A gas grill's cabinet has two doors, left and right. Each has a narrow hinged leaf and, toward the cabinet's middle, the leaf wanted here.

Sizes run from the cabinet's middle line and the sill's top.
- The opening is 630 mm high. Leave at least 2 mm between the two doors.
- The narrow leaf is 627 mm high and ends 195 mm from the middle, in a flange 22 mm deep. Join to it there.
- A moulded pull sits on the front. Its two 4.2 mm tapping screws come from behind, 33.25 and 163.25 mm from the middle and 500 mm up.
- A pot magnet of 16 mm diameter holds the leaf's back with 18 N, 40 mm from the middle and 607 mm up. The back must be flat and magnetic there.
- Outdoor use; dark grey.
- 40,000 a year, for left and right doors together.

The magnet asks for a magnetic sheet and the dark grey finish for a coating, so the leaf is plain 0.8 mm DC01 steel, blanked, pierced and folded. It is powder coated after welding to the narrow leaf, so the seam's weld spots are covered too.

All four edges turn back 22 mm. The flange at the seam lies flat against its neighbour's for spot welds, and the others stiffen the thin face against the pull. The corners stay open, so the flanges fold without drawing.

The leaf is 193.5 mm wide, which leaves 3 mm between the doors, and 627 mm high, with about 1.6 mm free above and below. Its centre line falls midway between the pull's screws. The two 4.8 mm holes therefore sit 65 mm to either side, and one pressing serves both doors.

The model, in CadQuery:

```python
"""Wide leaf.

The origin is the middle of the front face, 98.25 mm from the cabinet's middle line
and 315.1 mm above the sill's top; y runs to the back and z up.
DOOR_LOW and PULL_Z are heights above the ground, 110.8 mm below the sill's top.
"""

import cadquery as cq

SKIN = 0.8
CLEAR = 4.8
DOOR_DEEP = 22
DOOR_LOW = 112.4
DOOR_HIGH = 627
SEAM = 195
DOOR_GAP = 1.5
PULL_Z = 611
PULL_PITCH = 130


def fold(plane, wide, long):
    """A sheet folded into a channel, centred on the plane, with its front face at y = 0."""
    x, corner = wide / 2, 2 * SKIN
    return (
        cq.Workplane(plane)
        .moveTo(-x, DOOR_DEEP)
        .lineTo(-x, corner)
        .tangentArcPoint((corner - x, 0), relative=False)
        .lineTo(x - corner, 0)
        .tangentArcPoint((x, corner), relative=False)
        .lineTo(x, DOOR_DEEP)
        .lineTo(x - SKIN, DOOR_DEEP)
        .lineTo(x - SKIN, corner)
        .tangentArcPoint((x - corner, SKIN), relative=False)
        .lineTo(corner - x, SKIN)
        .tangentArcPoint((SKIN - x, corner), relative=False)
        .lineTo(SKIN - x, DOOR_DEEP)
        .close()
        .extrude(long / 2, both=True)
    )


def leaf(wide):
    corner = 2 * SKIN
    sides = fold("XY", wide, DOOR_HIGH - 2 * corner)
    ends = fold("ZY", DOOR_HIGH, wide - 2 * corner)
    return sides.union(ends)


pull_z = PULL_Z - DOOR_LOW - DOOR_HIGH / 2
pull_holes = (
    cq.Workplane("XZ")
    .pushPoints([(-PULL_PITCH / 2, pull_z), (PULL_PITCH / 2, pull_z)])
    .circle(CLEAR / 2)
    .extrude(4, both=True)
)

result = leaf(SEAM - DOOR_GAP).cut(pull_holes)
```
